- Drives a robot's track axle from a gearmotor's pinion, at half the pinion's speed.
- Datum: inboard face of the axle's inner bearing; distances run inboard.
- Axle: 45 mm, ends at 30 mm. Its key, 8 x 7 x 18 mm, is centred at 10 mm.
- Lock nut: 65 mm across, at 20 to 30 mm; it clamps the gear against the bearing's inner ring. The outer ring begins at 58 mm diameter.
- Pinion: module 2, 20°, 30 teeth, 90 mm between centres, teeth from 15 to 29 mm.
- Room: 128 mm diameter from 10 to 33 mm; a 68 mm bore nearer the bearing.
- Torque 44 N m, 70 peak, at 90 rpm, both ways.
- Open grease, inside a sealed hull.
- 20 a year.

Half speed from 30 teeth means 60 teeth: a 120 mm pitch circle, 124 mm over the tips, which fits the 128 mm room. At 70 N m the teeth carry 1,167 N. With a 12 mm face that is about 116 MPa at the root (F / b m Y, Y = 0.42), a modest load for 42CrMo4. Each tooth is 0.1 mm thin for backlash.

The nut and the pinion want the same length of axle, so the gear is a dish: a 104 mm recess takes the nut, and the teeth stand around it. A 4 mm web joins rim and hub, lightened by twelve 13 mm holes.

The hub is 20 mm long and covers the key. It ends in a 54 mm face that touches only the bearing's inner ring. The blank is turned, the teeth are hobbed and the keyway is cut right through.

The model, in build123d:

```python
"""Track gear. Its axis is z, which runs outboard; the brief's datum lies at z = 172, and its distances run down from there."""

import math
from build123d import *

BEARING_S = (172, 220)
AXLE_END = 142
NUT_W = 10
MODULE = 2
GEAR_TEETH = 60
BACKLASH = 0.1
GEAR_S = (144, 156)
PINION_S = 130
GEAR_KEYWAY = (8, 25.8)
DOWN, UP = (Align.CENTER, Align.CENTER, Align.MAX), (Align.CENTER, Align.CENTER, Align.MIN)
Z = Vector(0, 0, 1)
GEAR_BLANK = [(104, GEAR_S[0], 0.5), (MODULE * (GEAR_TEETH + 2), GEAR_S[0]), (MODULE * (GEAR_TEETH + 2), GEAR_S[1]), (59, GEAR_S[1]), (59, BEARING_S[0] - 2), (54, BEARING_S[0] - 2),
              (54, BEARING_S[0]), (45, BEARING_S[0], 0.5), (45, AXLE_END + NUT_W, 0.5), (104, AXLE_END + NUT_W)]


def cosd(a):
    return math.cos(math.radians(a))


def sind(a):
    return math.sin(math.radians(a))


def ring(d, count, start=0):
    """Points on a bolt circle."""
    return [(d / 2 * cosd(start + 360 * k / count), d / 2 * sind(start + 360 * k / count)) for k in range(count)]


def toward(point, way):
    """A place whose z points along way."""
    return Location(Plane(point, z_dir=way))


def on_face(points, z, way=1):
    """Places on the level z that look up (1) or down (-1)."""
    return [toward((x, y, z), Z * way) for x, y in points]


def drill(places, d, depth):
    with Locations(*places):
        Cylinder(d / 2, depth, align=DOWN, mode=Mode.SUBTRACT)


def broken(profile):
    """The (radius, height) corners of a turned profile, with its chamfers."""
    corners, out = [Vector(p[0] / 2, p[1]) for p in profile], []
    for k, p in enumerate(profile):
        ends = [corners[k] + (corners[(k + j) % len(profile)] - corners[k]).normalized() * p[2] for j in (-1, 1)] if len(p) > 2 else [corners[k]]
        out += [(e.X, e.Y) for e in ends]
    return out


def half_section(profile):
    return Face(Wire.make_polygon([(r, 0, z) for r, z in broken(profile)]))


def gear_outline(teeth):
    """Involute teeth, 20 degrees, with a tooth on +x."""
    pitch_r = MODULE * teeth / 2
    base, root, tip = pitch_r * cosd(20), pitch_r - 1.25 * MODULE, pitch_r + MODULE
    involute = lambda r: math.tan(a := math.acos(min(base / r, 1))) - a
    half = lambda r: (math.pi * MODULE / 2 - BACKLASH) / (2 * pitch_r) + involute(pitch_r) - involute(r)
    spot = lambda r, k, side: (r * math.cos(a := 2 * math.pi * k / teeth + side * half(r)), r * math.sin(a))
    start, edges = max(base, root), []
    for k in range(teeth):
        for side in (-1, 1):
            edges.append(Edge.make_three_point_arc(*[spot(r, k, side) for r in (start, (2 * start + tip) / 3, tip)]))
            if start > root:
                edges.append(Edge.make_line(spot(root, k, side), spot(start, k, side)))
        edges += [Edge.make_line(spot(tip, k, -1), spot(tip, k, 1)), Edge.make_line(spot(root, k, 1), spot(root, k + 1, -1))]
    return Face(Wire(edges))


def toothed(blank, teeth, key_w, key_to):
    with BuildPart() as gear:
        revolve(half_section(blank), Axis.Z)
        extrude(Pos(0, 0, PINION_S - 1) * gear_outline(teeth), amount=50, dir=Z, mode=Mode.INTERSECT)
        with Locations((key_to / 2, 0, PINION_S)):
            Box(key_to, key_w, 50, align=UP, mode=Mode.SUBTRACT)
    return gear.part


with BuildPart() as gear:
    add(toothed(GEAR_BLANK, GEAR_TEETH, *GEAR_KEYWAY))
    drill(on_face(ring(82, 12, 15), GEAR_S[1]), 13, GEAR_S[1] - AXLE_END - NUT_W)

result = gear.part
```
